A dot display has 105 small LEDs on a circuit board, in 15 columns and 7 rows at 5 mm pitch, under a milky cover. Without a divider the light of neighbouring dots runs together. Please design the part that gives each LED its own square dot.

Take the board's top face as z = 0 and the middle LED as the centre. The cover's inside measures 77.8 × 37.3 mm at the board, with 1 mm upright corners, and its walls lean in by 1°. Its ceiling is at z = 5.7 mm, with a 0.8 mm radius all round beneath it. With x along the rows, the long wall on the +y side has a recess at the board for the stub of a gate: 6 mm wide about x = 12.5 mm, 2 mm high and 0.45 mm deep. The cover is fixed to the board and may hold your part down.

There is no load beyond the part's own weight and the knocks of a classroom. 3,000 a year.

One moulded ABS grid fills the cover's inside and needs no fastening: cover and board trap it. It is 77.5 × 37 mm, so it drops in with 0.15 mm a side, and its outside leans by the same 1° as the cover.

Light leaks over the walls if they stop short, so the grid is 5.55 mm high and leaves only 0.15 mm under the ceiling. Its upper edge is rounded by 0.8 mm to clear the cover's radius.

Each cell is 4 mm square at the top, where it shapes the dot, and narrows to 3.8 mm at the board. That 1° lets 105 cores pull out together. The walls between cells are 1 mm at the top and 1.2 mm at the foot, thick enough to fill from one edge. The gate sits at the foot of the +y edge at x = 12.5 mm, in line with a wall between cells. There the cover's recess leaves room for a stub of up to 0.5 mm; anywhere else it would have only the 0.15 mm.

The part in CadQuery (millimetres):

```python
"""Light grid. A cell round each LED, which makes its dot square."""

import cadquery as cq

LATTICE = 5
DOTS = (15, 7)
SHADE_W, SHADE_L, SHADE_H, SHADE_WALL, SHADE_TOP = 81, 40.5, 7, 1.6, 1.3
SHADE_BLEND, SHADE_ROOM_R = SHADE_WALL / 2, 1  # under its top, and in its upright corners
GRID_CELL = 4

height = SHADE_H - SHADE_TOP - 0.15
outline = (
    cq.Sketch()
    .rect(SHADE_W - 2 * SHADE_WALL - 0.3, SHADE_L - 2 * SHADE_WALL - 0.3)
    .vertices()
    .fillet(SHADE_ROOM_R)
)
grid = (
    cq.Workplane("XY")
    .placeSketch(outline)
    .extrude(height, taper=1)
    .faces(">Z")
    .edges()
    .fillet(SHADE_BLEND)
    .faces(">Z")
    .workplane(origin=(0, 0, height))
    .rarray(LATTICE, LATTICE, *DOTS)
    .rect(GRID_CELL, GRID_CELL)
    .cutBlind(-height, taper=1)
)

result = grid
```
